- Backs the soft safety edge that wraps round the front of a warehouse cart.
- Datum: cart's middle, y ahead; z = 0 is the underside of its base plate, 40 mm above the floor.
- The cover's outside is 600 wide, its front an arc of radius 440 about (0, −20), its corners of radius 60.
- Four brackets, each 50 wide, hold the strip from inside: at y = 225 on both sides and near x = ±150 in front. Their outer faces stand 13 mm off the cover and reach up to z = 28.
- The edge, 20 thick and 36 high, is glued on outside, centred on z = 16. Its cable leaves to the rear at x = 0, z = 16.
- Loads: 150 N inward before the cart stops, or a resting foot, 250 N down.
- It gets scraped. 200 a year.

The safety edge needs a smooth, firm backing that follows the cover, so this is one strip, laser-cut flat and rolled to the nose. It keeps 13 mm off the cover and runs back along both sides to y = 200, where the side brackets begin. Short flats between the front arc and the corners give the rolls room to change radius.

It is 4 mm thick and 32 high, 2 mm less than the rubber at top and bottom, so no steel edge stands proud. Between the front brackets about 260 mm is free. There, 150 N inward gives 9.8 Nm on the 64 mm³ left beside the cable hole, or about 150 MPa. A hard collision could still bend it.

I choose 304 because scraping would soon take paint off. An 8 mm hole in the middle lets the edge's cable through.

The model, in FreeCAD:

```python
"""Bumper strip."""

from math import asin, atan2, cos, degrees, hypot, radians, sin
import FreeCAD as App
import Part
from FreeCAD import Vector

WIDTH, LENGTH = 600, 840
END_R, CORNER_R = 440, 60
ROLL_FLAT = 12  # the rolls need a flat between two radii
END_ANGLE = degrees(asin((WIDTH / 2 - CORNER_R) / hypot(END_R - CORNER_R, ROLL_FLAT)) - atan2(ROLL_FLAT, END_R - CORNER_R))
END_CENTRE = LENGTH / 2 - END_R
CORNER_X = WIDTH / 2 - CORNER_R
CORNER_Y = END_CENTRE + (END_R - CORNER_R) * cos(radians(END_ANGLE)) - ROLL_FLAT * sin(radians(END_ANGLE))
SKIRT_Z = 40
EDGE_LEAD_Z = 56
BUMPER_END, BUMPER_GAP, BUMPER_T, BUMPER_H = 200, 13, 4, 32
UP = Vector(0, 0, 1)


def plan(inset):
    """The body's outline from above, in front of BUMPER_END."""
    end = Part.makeCircle(END_R - inset, Vector(0, END_CENTRE, 0), UP, 90 - END_ANGLE, 90 + END_ANGLE)
    right = Part.makeCircle(CORNER_R - inset, Vector(CORNER_X, CORNER_Y, 0), UP, 0, 90 - END_ANGLE)
    left = Part.makeCircle(CORNER_R - inset, Vector(-CORNER_X, CORNER_Y, 0), UP, 90 + END_ANGLE, 180)
    x = WIDTH / 2 - inset
    outline = Part.Wire([
        right,
        Part.makeLine(right.Vertexes[-1].Point, end.Vertexes[0].Point),
        end,
        Part.makeLine(end.Vertexes[-1].Point, left.Vertexes[0].Point),
        left,
        Part.makeLine(Vector(-x, CORNER_Y, 0), Vector(-x, BUMPER_END, 0)),
        Part.makeLine(Vector(-x, BUMPER_END, 0), Vector(x, BUMPER_END, 0)),
        Part.makeLine(Vector(x, BUMPER_END, 0), Vector(x, CORNER_Y, 0)),
    ])
    return Part.Face(outline)


def nose(outer, inner):
    """The front part of a ring outside the skirt."""
    return plan(-outer).cut(plan(-inner))


strip = nose(BUMPER_GAP + BUMPER_T, BUMPER_GAP).extrude(UP * BUMPER_H)
hole = Part.makeCylinder(
    8 / 2, 10, Vector(0, LENGTH / 2 + BUMPER_GAP - 10 / 2, EDGE_LEAD_Z - SKIRT_Z), Vector(0, 1, 0)
)

result = strip.cut(hole)
Part.show(result)
```
